Design the blade of a two-blade folding propeller, anticlockwise from above. The pair must give 62 N at 4,600 rpm on 1.63 N m, so 31 N each, inside a 650 mm disc. Outdoors, wet or dry. 8,000 a year, at low cost.

Datum: the hinge axis, upright, 31 from the rotor axis; z = 0 midway through the root.

- Hinge: a 5.96 steel sleeve. The hub's plates are 5.5 apart, less two 0.25 washers of 14.4 diameter, and reach about 7 outward of the hinge and 10 to each side of it, where the folded blade lies.
- Stops: a post on the hub's side, its face 10.4 from the hinge in the middle, 18 wide, falling back 8 degrees each way. The blade must land flat on it at 92 degrees back and 95 forward.
- Motor: 67 across round the rotor axis, top 11 below datum. The folded blade must miss it.

Low cost at 8,000 a year points to injection moulding, and PA6-GF30 has the strength. At about 28 g, centred 132 from the rotor axis, the blade pulls 860 N. Beside the 6.16 hole 13.2 x 4.85 remains, so the pull gives 13 MPa. The lift bends the root as well: at full speed, with the blade coned up, 2.6 N m is left at the hinge. On 13.2 x 4.85² / 6 = 52 mm³ that adds up to 50 MPa. Damp PA6-GF30 breaks at about 110 MPa, so the 63 in all leaves a factor of 1.7.

The root is 4.85 thick, which leaves 0.15 of play for damp nylon to swell. It is round behind the hinge, and its two flat shoulders are laid out from the post's faces at 92 and 95 degrees.

The tip is 261 from the hinge, for a 585 disc. Seen from above, the chord is widest, 45.8, at 41 from the hinge, outside the motor, and 26.6 near the tip. The blade angle falls from 20 to 8 degrees as the speed rises outward.

Thickness falls from 3.3 to 1.8 along the wing. The trailing edge stays 0.85 thick so that the mould fills.

The part in build123d (millimetres):

```python
"""Blade."""

import functools
import math
from build123d import *

DRAFT = 1
HINGE_X = 31
HUB_GAP = 5.5
POST_X1 = 20.6
POST_BEVEL = 8
SLEEVE_D = 6
WASHER_T = 0.25
ROOT_PLAY = 0.15
ROOT_R, ROOT_T = 9.7, HUB_GAP - 2 * WASHER_T - ROOT_PLAY
ROOT_FLAT, ROOT_BLEND = 11, 8  # the flat underside ends in a radius
SHOULDER = (4, 9)  # where the flats that meet the post begin and end
TONGUE = [(0, 8.8), (31.5, 3.4)]
CAMBER, TRAILING_T = 0.05, 0.85  # the trailing edge is no thinner than the mould fills
SHANK = [  # x; leading edge y, z; trailing edge y, z; thickness; that of the trailing edge
    (1, 9.3, 0, -9.3, 0, 6.4, 4.4),
    (9, 10.7, 0.1, -11.1, -0.2, 6.4, 4.4),
    (14, 11.8, 0.7, -12.7, -2.1, 5.3, 3),
    (20, 12.6, 1.3, -14.9, -4.8, 3.8, 1.4),
    (28.5, 13.3, 1.5, -18.8, -7.8, 3.3, TRAILING_T),
    (35, 13.8, 1.5, -23.8, -10.8, 3.3, TRAILING_T),
    (41, 14, 1.5, -31.8, -15.2, 3.3, TRAILING_T),
]
WING = [
    SHANK[-1],
    (80, 13.6, 1.1, -28.8, -10.4, 3.1, TRAILING_T),
    (120, 12.8, 0.4, -25.9, -8.1, 2.8, TRAILING_T),
    (160, 11.9, -0.6, -22.9, -7.1, 2.5, TRAILING_T),
    (200, 10.8, -1.8, -20, -6.8, 2.2, TRAILING_T),
    (243, 9.6, -3.1, -17, -6.9, 1.8, TRAILING_T),
]
TIP = [WING[-1], (261, 4.4, -4.4, -15.8, -7, 1.3, TRAILING_T)]
FOLD = [-92, 95]  # the trailing shoulder, then the leading one against the post


def tan(degrees):
    return math.tan(math.radians(degrees))


def level(z):
    return Plane.XY.offset(z)


def rounded(points, radius):
    with BuildSketch() as outline:
        Polygon(*points, align=None)
        fillet(outline.vertices(), radius)
    return outline.sketch


def post_face(y):
    """A point on the post's outer side, which falls back from its middle."""
    return POST_X1 - abs(y) * tan(POST_BEVEL), y


def mean_line(row, u):
    """The middle of a blade section, from u = 0 at the leading edge to 1 at the trailing edge."""
    x, lead_y, lead_z, trail_y, trail_z = row[:5]
    chord = lead_y - trail_y
    camber = CAMBER * chord * min(1, x / SHANK[-1][0])
    return lead_y - u * chord, lead_z + u * (trail_z - lead_z) + 4 * camber * u * (1 - u)


def aerofoil(row):
    """A four-digit section, cut off square at the trailing edge."""
    points, steps, (thick, tail) = [], 8, row[5:]
    for k in range(-steps, steps + 1):
        u = (k / steps) ** 2
        half = 5 * (thick - 0.3 * tail) * (0.2969 * u**0.5 - 0.126 * u - 0.3516 * u**2 + 0.2843 * u**3 - 0.1036 * u**4) + tail / 2 * u
        y, z = mean_line(row, u)
        points.append(Vector(row[0], y, z + math.copysign(half, k)))
    return Wire([Edge.make_spline(points, parameters=list(range(len(points)))), Edge.make_line(points[-1], points[0])])


def root_outline():
    """Round behind the hinge, with a shoulder on each side that lies flat on the post at the end of the fold."""
    sides = []
    for fold in FOLD:
        way = math.copysign(1, fold)
        near, far = [(Vector(post_face(way * y)) - Vector(HINGE_X, 0)).rotate(Axis.Z, -fold) for y in SHOULDER]
        tangent = (near.normalized() * ROOT_R).rotate(Axis.Z, way * math.degrees(math.acos(ROOT_R / near.length)))
        sides.append([tangent, near, far, Vector(ROOT_FLAT - 0.5, way * (ROOT_R - 2))])
    with BuildSketch() as outline:
        with BuildLine():
            Polyline(*sides[0], *reversed(sides[1]))
            ThreePointArc(sides[1][0], (-ROOT_R, 0), sides[0][0])
        make_face()
    return outline.sketch


@functools.cache
def make_blade():
    with BuildPart() as blade:
        for rows in (SHANK, WING, TIP):
            loft([Face(aerofoil(row)) for row in rows])
        # the root, which runs out as a tongue
        for way in (1, -1):
            extrude(root_outline(), ROOT_T / 2 + 0.2, dir=(0, 0, way), taper=DRAFT)
        with BuildSketch(level(ROOT_T / 2 + 0.1)):
            add(rounded([*[(x, -y) for x, y in TONGUE], *reversed(TONGUE)], 1.5))
        extrude(amount=-ROOT_T / 2 - 1.1, taper=-10)
        # flat on both faces as far as the hub's plates reach
        split(bisect_by=level(ROOT_T / 2), keep=Keep.BOTTOM)
        with BuildSketch(Plane.XZ):
            with Locations((0, -ROOT_T / 2 - ROOT_BLEND)):
                SlotCenterToCenter(2 * ROOT_FLAT, 2 * ROOT_BLEND)
        extrude(amount=2 * ROOT_R, both=True, mode=Mode.SUBTRACT)
        Hole(SLEEVE_D / 2 + 0.08)
    return blade.part


result = make_blade()
```
